Spray must not creep along a motor cable from an aircraft's arm tube into the controller's housing. The cable, two 4.5 mm silicone power wires and two thin signal wires in a braid, passes through the middle of a plain 18 mm hole, 11 mm long, in aluminium; the tube's open end, 37 mm in bore, lies at the hole's outer face, so a plug can be pushed in from there before the tube is fitted. The cable moves slightly with vibration and is not pulled in use, its wires may be bedded in sealant, and 4,000 plugs are needed a year.

This is a short plug with one hole, so I cut it from 5 mm EPDM strip on a steel-rule die. A mould would buy nothing here except a flange, and the hole's depth already gives the plug its seat.

It is 19 mm across for an 18 mm hole. The 1 mm of squeeze holds it by friction and seals the outside. At 5 mm thick it takes up less than half the hole's length, so its place isn't critical.

The two power wires measure 9 mm side by side, and the bore is 8.5 mm, so the rubber grips them. A round bore can't close the gaps beside a flat pair of wires, and a braid would wick liquid through. So the wires are bedded in silicone sealant at the plug. The rubber holds the cable central and keeps it off the aluminium edge.

The part in build123d (millimetres):

```python
"""Cable bung."""

import math
from build123d import *

CABLE_WAY_D = 18
ADD = Mode.ADD
CUT = Mode.SUBTRACT
ON = (Align.CENTER, Align.CENTER, Align.MIN)
Z = Vector(0, 0, 1)
TAP_DRILL = {2.5: 2.05, 3: 2.5, 4: 3.3, 5: 4.2, 6: 5}
TAP_ROOM, DRILL_POINT = 2, 118


def tan(degrees):
    return math.tan(math.radians(degrees))


def outline(points, plane=Plane.XY, r=0, inset=0):
    with BuildSketch(plane) as sketch:
        Polygon(*points, align=None)
        if r:
            fillet(sketch.vertices(), r)
        if inset:
            offset(amount=-inset)
    return sketch.sketch


def turned(points, at=(0, 0, 0), axis=Z, mode=ADD):
    """Revolves a profile of (radius, height) about an axis."""
    frame = Plane(at, z_dir=axis)
    revolve(outline(points, Plane(at, frame.x_dir, -frame.y_dir)), Axis(at, axis), mode=mode)


def rod(at, way, length, d, d_end=None, mode=ADD):
    with Locations(Plane(at, z_dir=way)):
        if d_end:
            Cone(d / 2, d_end / 2, length, align=ON, mode=mode)
        else:
            Cylinder(d / 2, length, align=ON, mode=mode)


def drill(holes):
    for h in holes:
        rod(h["at"], h["along"], h["depth"], h["d"], mode=CUT)
        if h.get("blind"):
            r, depth = (TAP_DRILL[h["d"]] / 2, h["depth"] + TAP_ROOM) if h.get("tap") else (h["d"] / 2, h["depth"])
            turned([(0, 0), (r, 0), (r, depth), (0, depth + r / tan(DRILL_POINT / 2))], h["at"], h["along"], CUT)
        if "countersink" in h:
            rod(h["at"], h["along"], (h["countersink"] - h["d"]) / 2, h["countersink"], h["d"], CUT)


BUNG_D, BUNG_BORE, BUNG_T = CABLE_WAY_D + 1, 8.5, 5
d = BUNG_D
wall = (BUNG_D - BUNG_BORE) / 2
length = BUNG_T
holes = ()

with BuildPart() as piece:
    with BuildSketch():
        Circle(d / 2)
        Circle(d / 2 - wall, mode=CUT)
    extrude(amount=length)
    drill(holes)

result = piece.part
```
